Inside a robot cleaner's roller a toothed blade slides to cut hair, and this small follower links the blade to a fixed face cam at the roller's end. Measured outward from the end of the roller's core, on a line 7 mm off the roller's axis, the blade's tongue, 2.2 wide and 0.5 thick, ends at -1 mm in a 4 mm bore, an end cap with a 3.35 mm hole fills 0 to 1.8, and the greased steel cam is at 7 mm at its lowest and 4 at its highest. A spring presses the follower on the cam with 2 to 3.2 N at 1,100 rpm, it must stay in the roller when the owner takes the cam end off, and 200,000 are needed a year.

At 1,100 rpm and 7 mm radius the tip slides at 0.8 m/s on steel. Acetal runs well on greased steel, and the steel tongue itself would scrape the cam, so the tongue gets a moulded acetal shoe.

The nose is 3.2 mm, with 0.15 mm of play in the cap. Its end is rounded by 1.1 mm, because the cam's face leans about 12 degrees and a sharp rim would dig in. The tip reaches 6.85 mm where the cam is at 7, since the dome touches the slope beside its tip. The shoulder then still has 0.6 mm to the cap, so the shoe follows the whole 3 mm rise.

Behind it the body is 3.85 mm, guided in the 4 mm bore. Its shoulder cannot pass the cap's hole, so the spring can't throw the shoe out when the cam is off.

The tongue presses into a round hole 2.2 mm wide and 2.5 deep. It touches there only along its two edges, and the spring keeps the joint pushed together.

The model, in OpenSCAD:

```openscad
// Cam shoe. On the moving blade's tongue; it slides in the roller's core and cap, and its dome rides on the greased cam.
// z runs outward along the shoe's own axis, and the end of the roller's core is at z = 83.

$fn = 96;

DRAFT = 0.6;
SHOE_D = 3.85;
SHOE_NOSE = 3.2;
SHOE_X = [79.5, 82.8, 89.85];
TONGUE_W = 2.2;

back = SHOE_X[0];
shoulder = SHOE_X[1];
tip = SHOE_X[2];

nose_z = shoulder - 0.4;
dome_r = 1.1;
eps = 0.01;

// The dome's arc, tangent to the drafted nose and to the flat tip.
function dome(steps = 24) =
    let (
        z = tip - dome_r,
        x = SHOE_NOSE / 2 - (z - nose_z) * tan(DRAFT) - dome_r / cos(DRAFT)
    )
    [for (i = [0 : steps])
        let (a = DRAFT + (90 - DRAFT) * i / steps)
        [x + dome_r * cos(a), z + dome_r * sin(a)]];

module shoe() {
    difference() {
        rotate_extrude()
            polygon(concat(
                [
                    [0, back],
                    [SHOE_D / 2, back],
                    [SHOE_D / 2, nose_z],
                    [SHOE_NOSE / 2, nose_z]
                ],
                dome(),
                [[0, tip]]
            ));
        translate([0, 0, back - eps])
            cylinder(d = TONGUE_W, h = 2.5 + eps);
    }
}

shoe();
```
